Needed: the end piece by which a cross tube is fixed to a side tube in a drone's landing gear. 600 a year.

The cross tube is aluminium, 16 mm outside and 12 mm inside. The side tube is also 16 mm outside and crosses it at a right angle. An M5 × 30 screw passes through the side tube, its head on the far surface, and must find its thread in the end piece. The cross tube stops 3 mm short of the side tube's surface.

The tube carries two pumps and their bracket, about 1 kg, which count three times in a hard landing, so about 23 N at the end nearer to them. It must not roll about its own axis, or the pumps would swing. Mud, vibration and washing are daily matters.

A single screw on the tube's axis holds it lengthwise but lets it roll. So the end piece has a head with a saddle of 8 mm radius milled across it. Drawn against the side tube, the saddle can't turn.

The rest is lathe work in 6061. A spigot of 11.9 mm, 18 mm long, is glued into the 12 mm bore; the 0.1 mm is for the adhesive. The head is 16 mm across, flush with the tube, and leaves 3 mm of metal at the bottom of the saddle, which fills the gap given.

The M5 thread runs right through. Of the 30 mm screw, 16 mm lies in the side tube and 14 mm in the plug, nearly three diameters. The piece is anodised, with thread and close fit masked.

CAD program (CadQuery, mm):

```python
"""Bar plug."""

import cadquery as cq

BAR_D = 16
PLUG_HEAD = 3
PLUG_OUT = [(5.45, -18), (5.95, -17.5), (5.95, 0), (BAR_D / 2, 0), (BAR_D / 2, 2 * PLUG_HEAD)]

plug = (
    cq.Workplane("XZ")
    .polyline(PLUG_OUT + [(2.5, PLUG_OUT[-1][1]), (2.5, PLUG_OUT[0][1])])
    .close()
    .revolve(360, (0, 0, 0), (0, 1, 0))
)

# saddle on the side bar
saddle = (
    cq.Workplane("YZ", origin=(-BAR_D, 0, PLUG_HEAD + BAR_D / 2))
    .circle(BAR_D / 2)
    .extrude(2 * BAR_D)
)

result = plug.cut(saddle)
```
